Positions, in mm, run from the floor under the craft's centre, x forward. This top half of a toy quadcopter's shell closes the body (waist 26.6 × 23) and carries the upper ring of a 102 guard, which takes 18 N sideways in a wall knock; it meets the lower shell at z 12, climbing from radius 30.5 to z 14.5 at radius 45, where 2.6 spigots, 1.5 high, stand at radius 48.5 on the diagonals, with 1.2 screws through them to z 19.7 and others at (±11, ±11.3) to 15.4. Inside are a board, top at 12, its rear-facing socket (y 0) 4.25 × 3.5 high and lamp (y −4.3), and 6.0 motors at (±18.5, ±18.5), tops at 15.9; above turn 34 propellers, hubs 2.9 wide at 16.7 and ending at 25.2, blades at 21.3 to 23.5, all to clear the floor upside down; 100,000 are needed a year.

The ring has to stand higher than the hubs, so its crown is at 27.2 mm, 2 mm above them. It is a channel 4.1 mm wide with 1.1 mm walls, open downward, on four posts. The posts widen toward the ring, because the steel that forms their sides must withdraw downward from under it.

The shell is injection moulded in PP, which is light and tough. The dome is 0.8 mm thick and peaks at 18.9 mm, below the blades.

A collar over each motor steadies the can in a 6.1 mm bore and leaves 0.3 mm of end play. Its 4 mm hole clears the hub by 0.5 mm all round. Bosses of 3 mm press on the board and take the body screws. The socket's window opens to the seam, so the mould needs no slide.

I estimate 33 MPa in the ring under the knock. That is over PP's static yield near 25, so a hard hit may whiten it.

The part in CadQuery (millimetres):

```python
"""Upper shell."""

import math
import cadquery as cq

WALL = 0.8
DRAFT, FINE_DRAFT, PIN_DRAFT, SHUT_DRAFT = 1.5, 0.75, 0.6, 3  # the last where the mould's halves shut on each other
LEAD_IN = 0.3
SEAM_Z = 12
ROTOR_XY = 18.5
ROTOR_R = ROTOR_XY * math.sqrt(2)
ARM_ANGLE = 45
CORNERS = ((1, 1), (-1, 1), (-1, -1), (1, -1))  # front left, rear left, rear right, front right
BODY_R = 25
ROOM_R = 22.1
DOME = ((0, 18.9), (6, 18.6), (11.5, 17.8), (15.5, 16.7), (19, 15.8), (22, 15.3), (BODY_R, 15.1))  # radius, height
WAIST_X, WAIST_X_R = 13.3, 22.5
WAIST_Y, WAIST_Y_R = 11.5, 17.5
BODY_EDGE_R = 0.8
DIMPLE_BALL_R, DIMPLE_DEPTH, GATE_D = 1.5, 0.2, 0.7  # a pin gate's scar: a pip in a dimple
DOME_DIMPLE_X, DOME_DIMPLE_Y, DOME_DIMPLE_Z = 10.1, -9.6, 17.2
VENT_X, VENT_W, VENT_Z = -11.8, 1.3, 16.7
LAMP_Y = -4.3
LAMP_WINDOW_W = 1.4
LAMP_WINDOW_H = 1.2
POD_R, POD_TOP, POD_EDGE_R = 4.15, 15.5, 0.3
COLLAR_R, COLLAR_TOP, COLLAR_EDGE_R, COLLAR_HOLE_D = 3.75, 17, 0.8, 4
DUCT_R = 4.2
DUCT_TOP = 14.2
FUNNEL_W = 2.8
HOOP_R, HOOP_W, HOOP_H = 51, 4.1, 2.6
HOOP_LIP_R = HOOP_H - HOOP_W / 2
UPPER_GUARD_WALL = 1.1
HOOP_IN = HOOP_R - HOOP_W
HOOP_MID = HOOP_R - HOOP_W / 2
LOWER_RIM, UPPER_RIM = 14.5, 24.6
HOOP_DIMPLES, HOOP_DIMPLE_ANGLE = 8, 40
ARM_W, ARM_EDGE_R = 4.2, 0.5
ARM_ROOT, ARM_END = 29, 47.9
RAMP_FROM, RAMP_TO, RAMP_FACETS = 30.5, 45, 16  # the seam climbs along the arms
ARM_TOP = ((ARM_ROOT, 14.4), (43, 16.2))
KNEE_TOP = (46.8, 19.6)
POST_IN, POST_OUT, POST_W, POST_EDGE_R = 46.3, 50.1, 4.4, 0.4
STRIP_W, STRIP_OUT = 3.4, 50.7
PEG_R, PEG_D, PEG_H, PEG_PLAY, POST_PILOT_TOP = 48.5, 2.6, 1.5, 0.15, 25  # a spigot locates each post, and a screw through it holds it
MOTOR_D = 6
SEAT_TOP = COLLAR_TOP - WALL
MOTOR_PLAY = 0.1
SCREW_X, SCREW_Y = 11, 11.3
SCREWS = [(sx * SCREW_X, sy * SCREW_Y) for sx, sy in CORNERS]
BOSS_D = 3
PILOT_D = 1
PILOT_TOP = 15.9
CHARGE_W = 4.25
CHARGE_H = 3.5
CHARGE_PLAY = 0.35


def lean(height, angle=DRAFT):
    return height * math.tan(math.radians(angle))


def turned(*points):
    """A solid of revolution about z from the corners (radius, height) of its section."""
    return cq.Workplane("XZ").polyline(points).close().revolve(360, (0, 0, 0), (0, 1, 0))


def slab(*points):
    """A plate across y, wider than an arm, from the corners (x, z) of its section."""
    return cq.Workplane("XZ", origin=(0, ARM_W, 0)).polyline(points).close().extrude(2 * ARM_W)


def spoke(width, at_z, angle):
    """A blade along +x, so wide at that height, whose sides close in upward by the angle."""
    low, high = 0, UPPER_RIM + HOOP_H
    points = [(side * (width / 2 - lean(z - at_z, angle)), z) for side, z in ((-1, low), (1, low), (1, high), (-1, high))]
    return cq.Workplane("YZ").polyline(points).close().extrude(HOOP_R + 1)


def gate_scar():
    """What a pin gate's dimple takes from a face at z = 0; the gate's pip stays in its middle."""
    pip = cq.Workplane("XY").cylinder(4 * DIMPLE_BALL_R, GATE_D / 2)
    return cq.Workplane("XY").sphere(DIMPLE_BALL_R).translate((0, 0, DIMPLE_BALL_R - DIMPLE_DEPTH)).cut(pip)


def placed(tool, places):
    """A copy of the tool at each of the places."""
    shape = tool.val()
    return places.eachpoint(lambda at: shape.moved(at), True)


def pod_places():
    """One at each motor, with its x pointing away from the centre."""
    return cq.Workplane("XY").polarArray(ROTOR_R, ARM_ANGLE, 360, 4)


def arm_places():
    return cq.Workplane("XY").polarArray(0, ARM_ANGLE, 360, 4)


def post_places():
    return cq.Workplane("XY").polarArray(PEG_R, ARM_ANGLE, 360, 4)


def hoop_gate_places():
    """On the upper hoop's crown: one by each post, and one in the middle of each span."""
    crown = cq.Workplane("XY", origin=(0, 0, UPPER_RIM + HOOP_H))
    return crown.polarArray(HOOP_MID, HOOP_DIMPLE_ANGLE, 360, HOOP_DIMPLES)


def under_seam():
    """All that lies below the seam of the two shells: level in the body, climbing along the arms, level at the hoop."""
    ramp = (
        cq.Workplane("XZ", origin=(0, HOOP_R, 0))
        .polyline([(-RAMP_FROM, SEAM_Z), (RAMP_FROM, SEAM_Z), (RAMP_TO, LOWER_RIM), (-RAMP_TO, LOWER_RIM)])
        .close()
        .extrude(2 * HOOP_R)
    )
    dish = ramp
    for k in range(1, RAMP_FACETS // 2):
        dish = dish.intersect(ramp.rotate((0, 0, 0), (0, 0, 1), k * 360 / RAMP_FACETS))
    return (
        cq.Workplane("XY")
        .box(4 * HOOP_R, 4 * HOOP_R, HOOP_R, centered=(True, True, False))
        .translate((0, 0, LOWER_RIM - HOOP_R))
        .cut(dish)
    )


def half_body(curve, inset=0):
    """The body from the seam to its dome or belly; with an inset, the room inside it."""
    way = 1 if curve[0][1] > SEAM_Z else -1
    points = [(r, z - way * inset) for r, z in curve]
    flare = way * lean(SEAM_Z)
    (r0, z0), (r1, z1) = points[-2:]
    body = (
        cq.Workplane("XZ")
        .spline(points, tangents=[(1, 0), (r1 - r0, z1 - z0)])
        .lineTo(BODY_R, SEAM_Z)
        .lineTo(0, SEAM_Z)
        .close()
        .revolve(360, (0, 0, 0), (0, 1, 0))
    )
    for waist, radius, start in ((WAIST_X, WAIST_X_R, 0), (WAIST_Y, WAIST_Y_R, 90)):
        cone = turned((0, 0), (radius + inset - flare, 0), (radius + inset + flare, 2 * SEAM_Z), (0, 2 * SEAM_Z))
        body = body.cut(placed(cone, cq.Workplane("XY").polarArray(waist + radius, start, 360, 2)))
    if inset:
        return body.intersect(turned((0, 0), (ROOM_R + flare, 0), (ROOM_R - flare, 2 * SEAM_Z), (0, 2 * SEAM_Z)))
    waist_edges = body.faces("%CONE").edges().vals()
    return (
        body.faces("%REVOLUTION")
        .edges()
        .filter(lambda edge: any(edge.isSame(other) for other in waist_edges))
        .fillet(BODY_EDGE_R)
    )


def hoop(rim, way):
    """A half-round hoop that rises (way 1) or hangs (way -1) from its rim."""
    half, spring = HOOP_W / 2, rim + way * HOOP_LIP_R
    return (
        cq.Workplane("XZ")
        .moveTo(HOOP_IN, spring)
        .lineTo(HOOP_IN, rim)
        .lineTo(HOOP_R, rim)
        .lineTo(HOOP_R, spring)
        .threePointArc((HOOP_MID, spring + way * half), (HOOP_IN, spring))
        .close()
        .revolve(360, (0, 0, 0), (0, 1, 0))
    )


def hoop_channel(rim, way, wall, filling):
    """The channel in a hoop, with rounded lips; the filling stands in it where each post meets it."""
    half = HOOP_W / 2 - wall
    spring = rim + way * HOOP_LIP_R
    lip_x, lip_mid = HOOP_MID - half - HOOP_LIP_R, HOOP_LIP_R * math.sqrt(0.5)
    return (
        cq.Workplane("XZ")
        .moveTo(lip_x, rim)
        .threePointArc((lip_x + lip_mid, spring - way * lip_mid), (HOOP_MID - half, spring))
        .threePointArc((HOOP_MID, spring + way * half), (HOOP_MID + half, spring))
        .tangentArcPoint((HOOP_MID + half + HOOP_LIP_R, rim), relative=False)
        .close()
        .revolve(360, (0, 0, 0), (0, 1, 0))
        .cut(placed(filling, arm_places()))
    )


def upper_arm():
    """The upper half of an arm along +x, with the knee that sweeps up into the post."""
    # The edges where the arm's sides meet its sloping top
    along_top = cq.selectors.BoxSelector((ARM_ROOT + 1, -ARM_W, SEAM_Z), (KNEE_TOP[0], ARM_W, KNEE_TOP[1] - 0.1))
    return (
        cq.Workplane("XZ", origin=(0, ARM_W, 0))
        .moveTo(*ARM_TOP[0])
        .lineTo(*ARM_TOP[1])
        .tangentArcPoint(KNEE_TOP, relative=False)
        .lineTo(ARM_END, KNEE_TOP[1])
        .lineTo(ARM_END, SEAM_Z - 1)
        .lineTo(ARM_ROOT, SEAM_Z - 1)
        .close()
        .extrude(2 * ARM_W)
        .intersect(spoke(ARM_W, LOWER_RIM, FINE_DRAFT))
        .edges("not |Y")
        .edges(along_top)
        .fillet(ARM_EDGE_R)
        .cut(under_seam())
    )


def arm_channel(line, way, wall):
    """The hollow of an arm's upper (way 1) or lower (way -1) half, open to the seam."""
    (x0, z0), (x1, z1) = line
    start, end = ROTOR_R + MOTOR_D / 2 + WALL + MOTOR_PLAY, POST_IN - WALL / 2
    roof = [(x, z0 + (z1 - z0) * (x - x0) / (x1 - x0) - way * wall) for x in (start, end)]
    hollow = slab(*roof, (end, SEAM_Z - 4 * way), (start, SEAM_Z - 4 * way))
    return hollow.intersect(spoke(ARM_W - 2 * wall, LOWER_RIM, way * FINE_DRAFT))


def post_column(width, head, foot, outer):
    """A column on +x with its two outer uprights rounded."""
    grow = lean(UPPER_RIM - LOWER_RIM, FINE_DRAFT)
    return (
        turned((foot, LOWER_RIM), (outer, LOWER_RIM), (outer + grow, UPPER_RIM), (head, UPPER_RIM))
        .intersect(spoke(width, LOWER_RIM, -FINE_DRAFT))
        .edges()
        .filter(lambda edge: edge.Length() > 2 * POST_W and abs(edge.Center().y) > 1)
        .sort(lambda edge: edge.Center().x)[-2:]
        .fillet(POST_EDGE_R)
    )


def post():
    """A post on +x with the raised strip down its outside; it widens toward the hoop that it carries."""
    strip = post_column(STRIP_W, HOOP_MID, HOOP_MID, STRIP_OUT)
    return post_column(POST_W, HOOP_IN, POST_IN, POST_OUT).union(strip)


def upper_pod():
    shoulder, crown = POD_R - lean(POD_TOP - SEAM_Z, FINE_DRAFT), COLLAR_R - lean(COLLAR_TOP - POD_TOP)
    return (
        turned((0, SEAM_Z), (POD_R, SEAM_Z), (shoulder, POD_TOP), (COLLAR_R, POD_TOP), (crown, COLLAR_TOP), (0, COLLAR_TOP))
        .edges("%CIRCLE")
        .edges(cq.selectors.RadiusNthSelector(-2))
        .fillet(POD_EDGE_R)
        .edges(">Z")
        .fillet(COLLAR_EDGE_R)
    )


def upper_seat():
    """A motor's room under its collar, and the slot through which its leads turn in toward the board."""
    free = (MOTOR_D + MOTOR_PLAY) / 2
    mouth = free + lean(SEAT_TOP - SEAM_Z, FINE_DRAFT)
    slot = (
        cq.Workplane("XY", origin=(-(DUCT_R + WALL) / 2, 0, SEAM_Z))
        .rect(DUCT_R + WALL, FUNNEL_W)
        .extrude(DUCT_TOP - SEAM_Z, taper=DRAFT)
    )
    return turned(
        (0, SEAM_Z), (mouth + LEAD_IN, SEAM_Z), (mouth, SEAM_Z + 2 * LEAD_IN), (free, SEAT_TOP), (0, SEAT_TOP)
    ).union(slot)


def window(width, height, at):
    """A notch through the body's side, open to the seam; at lies on the seam."""
    return (
        cq.Workplane("XY", origin=at)
        .rect(4 * WALL, width + 2 * lean(height, SHUT_DRAFT))
        .extrude(height, taper=SHUT_DRAFT)
    )


def rear_windows():
    """The windows of the charging socket and of the cell's lamp; they reach past both faces of the wall"""
    charge = window(CHARGE_W + 2 * CHARGE_PLAY, CHARGE_H + CHARGE_PLAY, (-WAIST_X, 0, SEAM_Z))
    return charge.union(window(LAMP_WINDOW_W, LAMP_WINDOW_H, (-WAIST_X, LAMP_Y, SEAM_Z)))


def vent():
    """A notch through the dome's rear edge."""
    grow = 2 * lean(2 * WALL, SHUT_DRAFT)
    return (
        cq.Workplane("XY", origin=(VENT_X - 2 * WALL, 0, VENT_Z))
        .rect(4 * WALL, VENT_W)
        .workplane(offset=2 * WALL)
        .rect(4 * WALL + grow, VENT_W + grow)
        .loft()
    )


def pilot(foot, top):
    """The hole in which a screw forms its thread."""
    return turned((0, foot), ((PILOT_D + LEAD_IN) / 2, foot), (PILOT_D / 2, foot + LEAD_IN), (PILOT_D / 2 - lean(top - foot, PIN_DRAFT), top), (0, top))


def upper_skin():
    """The upper shell's outside: dome, pods with their collars, arms, posts and hoop."""
    collar_hole = cq.Workplane("XY", origin=(0, 0, SEAT_TOP)).circle(COLLAR_HOLE_D / 2).extrude(WALL)
    dome_gates = cq.Workplane("XY").pushPoints([(side * DOME_DIMPLE_X, DOME_DIMPLE_Y, DOME_DIMPLE_Z) for side in (1, -1)])
    return (
        half_body(DOME)
        .union(placed(upper_pod(), pod_places()))
        .union(placed(upper_arm(), arm_places()))
        .union(placed(post(), arm_places()))
        .union(hoop(UPPER_RIM, 1))
        .cut(placed(collar_hole, pod_places()))
        .cut(placed(gate_scar(), hoop_gate_places()))
        .cut(placed(gate_scar(), dome_gates))
        .cut(vent())
    )


def upper_room():
    """All that is hollow in the upper shell"""
    bore, boss, step = (PEG_D + PEG_PLAY) / 2, BOSS_D / 2, LOWER_RIM + PEG_H + PEG_PLAY
    screw_boss = turned((0, SEAM_Z), (boss, SEAM_Z), (boss + lean(COLLAR_TOP - SEAM_Z, FINE_DRAFT), COLLAR_TOP), (0, COLLAR_TOP))
    room = (
        half_body(DOME, WALL)
        .cut(placed(screw_boss, cq.Workplane("XY").pushPoints(SCREWS)))
        .union(placed(pilot(SEAM_Z, PILOT_TOP), cq.Workplane("XY").pushPoints(SCREWS)))
        .union(rear_windows())
        .union(placed(upper_seat(), pod_places()))
        .union(placed(arm_channel(ARM_TOP, 1, UPPER_GUARD_WALL), arm_places()))
        .union(hoop_channel(UPPER_RIM, 1, UPPER_GUARD_WALL, spoke(POST_W, LOWER_RIM, -FINE_DRAFT)))
    )
    # Each post takes a spigot of the lower shell, and the screw that passes through it
    socket = turned((0, LOWER_RIM), (bore + LEAD_IN / 2, LOWER_RIM), (bore, LOWER_RIM + LEAD_IN), (bore, step), (0, step))
    return room.union(placed(socket, post_places())).union(placed(pilot(step, POST_PILOT_TOP), post_places()))


result = upper_skin().cut(upper_room())
```
